A sealed battery pack of 44 × 100 × 24 mm and 175 g lies on a shelf in a small boat's tower and must stay put when the boat is jerked at three times gravity or shaken by its engine. Measured from the pack's middle, M4 studs rise from the shelf 63 mm ahead and behind. Under the pack is a 100 × 40 × 6 mm pad of closed-cell sponge rubber, which should be pressed to 4 mm. The shelf is 160 mm long. Leads of 4 and 5 mm leave the pack's long sides 42 and 18 mm behind its middle, and must not be pinched. The place is damp but sheltered. We need 200 a year.

Three times gravity on 175 g is only 5 N. The pressed pad pushes far harder: soft closed-cell sponge squeezed by a third gives up to about 50 kPa, so 200 N over its 100 × 40 mm, or 100 N at each end. With 12 mm from end wall to stud, that bends a foot 42 mm wide and 1.2 mm thick to about 120 MPa, and 5052-H32 yields at about 160 MPa. A firmer sponge could bend the feet, so the pad must be a soft grade. With that, the clamp is sized for fit and not for strength. It is a hat of 1.2 mm 5052, laser cut, folded and deburred so that no edge cuts the pack or its leads.

The inside height is 28 mm: 24 mm of pack and 4 mm of pressed pad. When the feet meet the shelf, the pad has its 2 mm squeeze, and the fitter can't overtighten it. The sponge then takes up the pack's tolerance and stops rattling.

End walls hold the pack lengthwise with 0.3 mm of play at each end. Two side tabs do the same across. They are only 20 mm wide, centred, and reach 12 mm down, so the nearer lead passes about 5 mm from their edge.

The feet run out 22 mm at each end, with a 4.5 mm hole over each stud. Overall length is about 145 mm, inside the shelf's 160.

The part in build123d (millimetres):

```python
"""Battery clamp. The origin lies on the shelf's top, under the pack's middle; y runs along the pack and z up."""

from build123d import *

THIN = 1.2
CLEAR = {3: 3.4, 4: 4.5, 5: 5.5, 6: 6.6}
SHIELD_LIP = 12
STRAP_W = 20
STRAP_FOOT = 22
PAD_T = 6
PAD_SQUEEZE = 2
BATTERY, BATTERY_PLAY, BATTERY_STUD_Y = (44, 100, 24), 0.3, 63
X = Vector(1, 0, 0)
Z = Vector(0, 0, 1)
SIDES = (-1, 1)  # port, starboard


def folded(plane, points, t, r=None):
    """Section of folded sheet. The points trace the face on the right; the metal lies to the left. r: inner radii."""
    points = [Vector(p) for p in points]
    ways = [(b - a).normalized() for a, b in zip(points, points[1:])]
    lefts = [Z.cross(w) for w in (ways[0], *ways, ways[-1])]
    others = [p + (a + b) * (t / (1 + a.dot(b))) for p, a, b in zip(points, lefts, lefts[1:])]
    with BuildSketch(plane) as section:
        with BuildLine():
            Polyline(*points, *others[::-1], close=True)
        make_face()
        for k, (a, b) in enumerate(zip(ways, ways[1:])):
            inner = r[k] if r else t
            outside, inside = (points, others) if a.cross(b).Z > 0 else (others, points)
            fillet(section.vertices().sort_by_distance(outside[k + 1])[0], inner + t)
            fillet(section.vertices().sort_by_distance(inside[k + 1])[0], inner)
    return section.sketch


def flange(root, out, up, t, leg, run=0):
    """Section of a square flange. root: the corner of the outer faces; out: toward it along the sheet; up: along the flange; run: more flat before it."""
    return folded(Plane(origin=root, x_dir=out, z_dir=out.cross(up)), [(-3 * t - run, 0), (0, 0), (0, leg)], t)


BATTERY_STUDS = [(0, k * BATTERY_STUD_Y) for k in SIDES]

side, end, top = BATTERY[0] / 2 + BATTERY_PLAY, BATTERY[1] / 2 + BATTERY_PLAY, PAD_T - PAD_SQUEEZE + BATTERY[2]
with BuildPart() as clamp:
    hat = [(-end - STRAP_FOOT, 0), (-end, 0), (-end, top), (end, top), (end, 0), (end + STRAP_FOOT, 0)]
    extrude(folded(Plane.YZ, hat, THIN), amount=side - THIN, both=True)
    for s in SIDES:
        extrude(flange((s * (side + THIN), 0, top + THIN), X * s, -Z, THIN, SHIELD_LIP), amount=STRAP_W / 2, both=True)
    with Locations(*BATTERY_STUDS):
        Hole(CLEAR[4] / 2)

result = clamp.part
```
